We need a bottom for the fuel tank that also fits the hydraulic oil tank, and by which the tank is held down in the machine. Each holds about 24 litres.

Datum is the middle of the tank. Its walls are 2 mm steel sheet and form a box 250 mm across the machine and 240 mm along it. The chassis floor below has four M6 threads, at 105 mm to each side and 133 mm to front and rear. Toward the chassis wall the flat floor ends 131 mm from the datum, where its bend begins.

Draining is through an M12 weld nut with a 14.8 mm pilot, 60 mm behind the datum. The nut hangs in a hole in the chassis floor. The tank is shaken hard and must stay tight. 300 a year.

The plate has to close the box, give the welds a ledge and hold the bolts. S235 welds easily to the sheet walls, and 3 mm is a little heavier than they are because the hold-down bolts pull on it.

Across the machine the plate is 258 mm, 4 mm beyond each wall: enough for a fillet weld, and 2 mm short of where the chassis floor starts to bend. There is no room for bolts on that side. Along the machine it is 292 mm, so 26 mm stands out at front and rear. The four 6.6 mm holes lie there, 13 mm from the walls, where a socket reaches the heads.

A 15 mm hole locates the drain nut's pilot, and the nut is welded all round from below. The plate is symmetrical from side to side, so one laser-cut blank serves both tanks. It has no bends.

The part in CadQuery (millimetres):

```python
"""Tank floor."""

import cadquery as cq

CLEAR = {3: 3.4, 4: 4.5, 5: 5.5, 6: 6.6, 8: 9, 10: 11, 12: 13.5, 14: 15.5, 16: 17.5, 20: 22}  # ISO 273 medium
WELD_HOLE = 15
TANK_Y = 420
TANK_W = 250
TANK_L = 240
TANK_T = 3
TANK_FLANGE = 26
DRAIN_Y = 480


def grid_of(width, length, about=(0, 0)):
    return [(about[0] + a * width / 2, about[1] + b * length / 2) for a in (-1, 1) for b in (-1, 1)]


TANK_HOLES = grid_of(TANK_W - 40, TANK_L + TANK_FLANGE)


def make_tank_floor():
    return (
        cq.Workplane("XY")
        .box(TANK_W + 8, TANK_L + 2 * TANK_FLANGE, TANK_T, centered=(True, True, False))
        .edges("|Z")
        .fillet(5)
        .faces(">Z")
        .workplane(origin=(0, 0, TANK_T))
        .pushPoints(TANK_HOLES)
        .hole(CLEAR[6])
        .faces(">Z")
        .workplane(origin=(0, 0, TANK_T))
        .pushPoints([(0, DRAIN_Y - TANK_Y)])
        .hole(WELD_HOLE)
    )


result = make_tank_floor()
```
